Two equal spur gears with 25 teeth, module 2 and 20° pressure angle stand 120 mm apart and must turn the same way; this gear links them from the midpoint. Their teeth are 14 mm wide. The gear turns on a fixed 12 mm pin, on two ball bearings of 12 × 24 × 6 mm whose outer rings turn with it. Counted from the gear's lower face, the bearings fill 0 to 6 and 8 to 14 mm. At rated torque each mesh pushes with 243 N, both in the same direction, at 2,525 rpm in soft grease. The yearly need is 1,500.

The centre distance of 60 mm to each neighbour settles the tooth number: 2 × 60 / 2 − 25 = 35 teeth. An idler doesn't change the overall ratio, so nothing else bears on it. The face is 14 mm wide like its neighbours, and the teeth are thinned by 0.08 mm for backlash.

Each end has a 23.99 mm seat, 6 mm deep, that grips a bearing's outer ring so that it can't creep as the load travels round it. Between the seats a 2 mm web with a 21 mm bore stops both rings. The two meshes add up to 486 N, shared evenly because the bearings lie symmetrically about the teeth.

The blank is turned and the teeth hobbed, the quick way for open spur teeth. 16MnCr5 is carburised for hard flanks over a tough core, then superfinished, and both seats are ground.

The model, in FreeCAD:

```python
"""Idler gear."""

import math
import FreeCAD as App
import Part
from FreeCAD import Vector

LEAD = 0.5  # lead-in chamfer
BEARING_FIT = 0.01


def both_sides(points):
    """The points, then their mirror images across the first axis in reverse order."""
    return [*points, *((p[0], -p[1], *p[2:]) for p in reversed(points) if p[1])]


def stepped(start, *steps, bore=False):
    """Half section (r, z) of steps (diameter, end), with a lead-in on every open corner."""
    way, points = -1 if bore else 1, []
    for k, (d, end) in enumerate(steps):
        before, after = (not 0 <= i < len(steps) or way * (d - steps[i][0]) > 2 * LEAD for i in (k - 1, k + 1))
        points += [(d / 2 - way * LEAD, start), (d / 2, start + LEAD)] if before else [(d / 2, start)]
        points += [(d / 2, end - LEAD), (d / 2 - way * LEAD, end)] if after else [(d / 2, end)]
        start = end
    return points


SPUR_MODULE = 2
IDLER_TEETH = 35
SPUR_THINNING = 0.08
PRESSURE_ANGLE, DEDENDUM = 20, 1.25
SPUR_W = 14
B6901 = (12, 24, 6)


def housing_bore(bearing, pressed=False):
    return bearing[1] + (-BEARING_FIT if pressed else BEARING_FIT)  # M6 for a ring that turns, H6 for one that stands


def tip_d(module, teeth):
    return module * (teeth + 2)


IDLER_GEAR = dict(
    outside=stepped(0, (tip_d(SPUR_MODULE, IDLER_TEETH), SPUR_W)),
    inside=stepped(0, (housing_bore(B6901, True), B6901[2]), (21, SPUR_W - B6901[2]), (housing_bore(B6901, True), SPUR_W), bore=True))


def turned(sizes):
    """A turned blank with its bore."""
    corners = [Vector(r, 0, z) for r, z in [*sizes["outside"], *reversed(sizes["inside"])]]
    profile = Part.Face(Part.makePolygon([*corners, corners[0]]))
    return profile.revolve(Vector(0, 0, 0), Vector(0, 0, 1), 360)


def involute(radius, base):
    angle = math.acos(min(base / radius, 1))
    return math.tan(angle) - angle


def gap_flank(module, teeth, thinning, dedendum):
    """(radius, half angle of the gap) up an involute flank, from its foot to just past the tip."""
    pitch_r = module * teeth / 2
    base = pitch_r * math.cos(math.radians(PRESSURE_ANGLE))
    foot, top = max(base, pitch_r - dedendum * module), pitch_r + 1.3 * module
    at_base = (math.pi * module / 2 + thinning) / (2 * pitch_r) - involute(pitch_r, base)
    return [(r, at_base + involute(r, base)) for r in (foot + (top - foot) * (k / 6) ** 1.5 for k in range(7))]


def gap_section(root, flank):
    """The gap between two teeth, from its flank and a corner of its root."""
    sides = []
    for side in (-1, 1):
        curve = Part.BSplineCurve()
        curve.interpolate([Vector(x, side * y, z) for x, y, z in flank])
        sides.append(curve.toShape())
    foot = Part.makePolygon([Vector(*p) for p in both_sides([flank[0], root])])
    x, y, z = flank[-1]
    tip = Part.makeLine(Vector(x, -y, z), Vector(x, y, z))
    return Part.Face(Part.Wire([sides[0], tip, sides[1], *foot.Edges]))


def spur_teeth(blank, module, teeth, start, end):
    flank = gap_flank(module, teeth, SPUR_THINNING, DEDENDUM)
    root, *flank = [(r * math.cos(a), r * math.sin(a), start) for r, a in [(module * (teeth / 2 - DEDENDUM), flank[0][1]), *flank]]
    gap = gap_section(root, flank).extrude(Vector(0, 0, end - start))
    centre, axis = Vector(0, 0, 0), Vector(0, 0, 1)
    gaps = [gap.rotated(centre, axis, (k + 0.5) * 360 / teeth) for k in range(teeth)]
    # the blank's seam goes in a gap, so that it splits no tooth
    return blank.rotated(centre, axis, 180 / teeth).cut(gaps)


gear = spur_teeth(turned(IDLER_GEAR), SPUR_MODULE, IDLER_TEETH, 0, SPUR_W)

result = gear
Part.show(result)
```
